Batteries and electronics of an underwater vehicle hang on an aluminium deck, 200 × 6 mm and 407 long, that stands out from a ring like a shelf while a tube of 210 mm bore is slid over it; the loaded shelf weighs about 14 kg and its far end may sag no more than 2 mm. Two of these parts support each deck, lying 89.2 mm either side of the axis on its top face, which is 9 mm above the axis. At the ring each also takes a 6 mm shoulder screw, parallel to the axis and 34.2 mm above it, with 5.4 mm between ring face and the shim under its spring washers; the ring's face and screws shift by a few tenths under sea pressure, the air is dry, and twenty are needed a year.

The deck alone would sag by 137 × 407³/(8 × 69,000 × 3,600) = 4.6 mm and foul the tube. Two ribs of 10 × 16 mm raise its second moment from 3,600 to 41,000 mm⁴, and the sag falls to 0.4 mm.

The rib is milled from 6061-T6 plate, the deck's own kind of metal, and runs the full 407 mm. Five M4 threads, 90 mm apart and 8 deep, open in its underside, so the screws come up through the deck.

At the ring end a lug rises to 40.7 mm above the axis, which still clears the tube's bore. It is 5.4 mm thick to suit the screw's shoulder. Its hole is 7 mm for the 6 mm shoulder, so the screw can shift 0.5 mm any way without straining the deck. A 3 mm fillet joins lug and rib.

The model, in CadQuery:

```python
"""Stiffener. The ring's face is at X = 50 and the tube's axis at Z = 0; Y = 0 is the middle of the rib's own width."""

import math
import cadquery as cq

PITCH = {3: 0.5, 4: 0.7, 5: 0.8, 6: 1, 8: 1.25}


def cos(angle):
    return math.cos(math.radians(angle))


def tapped(size, thread, lead=1.5):
    """What drill and tap take away; depths are to the end of the full diameter."""
    pitch = PITCH[size]
    d = round((size - pitch) * 20) / 20
    depth = thread + 3 * pitch
    points = [
        (0, -lead),
        (size / 2, -lead),
        (size / 2, thread),
        (d / 2, thread),
        (d / 2, depth),
        (0, depth + 0.3 * d),
    ]
    return cq.Workplane("XZ").polyline(points).close().revolve(360, (0, 0, 0), (0, 1, 0))


SPIGOT_L = 40
FLANGE_HALF = 10
TUBE_L = 490
CAP_X, RACK_X = FLANGE_HALF + TUBE_L, FLANGE_HALF + SPIGOT_L
FORMER_SCREW_R = 95.5
STIFFENER_ANGLE = 69
RACK_END = CAP_X - SPIGOT_L - 3
DECK_Z = 3
DECK_T = 6
DECK_TOP = DECK_Z + DECK_T
RACK_SCREW_D = 6
RACK_SCREW_L = 8
RACK_FLOAT = 0.5
DISC_HIGH = 0.8
SHIM_T = 1
FORMER_WEB = RACK_SCREW_L - SHIM_T - 2 * DISC_HIGH
STIFFENER_T, STIFFENER_H, STIFFENER_LUG, STIFFENER_SCREW_X = 10, 16, 6.5, range(70, 440, 90)
STIFFENER_Z = FORMER_SCREW_R * cos(STIFFENER_ANGLE)


def make_stiffener():
    web_x = RACK_X + FORMER_WEB
    rib_top = DECK_TOP + STIFFENER_H
    lug_top = STIFFENER_Z + STIFFENER_LUG
    side = [
        (RACK_X, DECK_TOP),
        (RACK_END, DECK_TOP),
        (RACK_END, rib_top),
        (web_x, rib_top),
        (web_x, lug_top),
        (RACK_X, lug_top),
    ]
    stiffener = (
        cq.Workplane("XZ")
        .polyline(side)
        .close()
        .extrude(STIFFENER_T / 2, both=True)
        .edges(cq.selectors.NearestToPointSelector((web_x, 0, rib_top)))
        .fillet(3)
    )

    hole = (
        cq.Workplane("YZ", origin=(RACK_X - 1, 0, STIFFENER_Z))
        .circle(RACK_SCREW_D / 2 + RACK_FLOAT)
        .extrude(FORMER_WEB + 2)
    )
    stiffener = stiffener.cut(hole)

    thread = tapped(4, 8)
    for x in STIFFENER_SCREW_X:
        stiffener = stiffener.cut(thread.translate((x, 0, DECK_TOP)))
    return stiffener


result = make_stiffener()
```
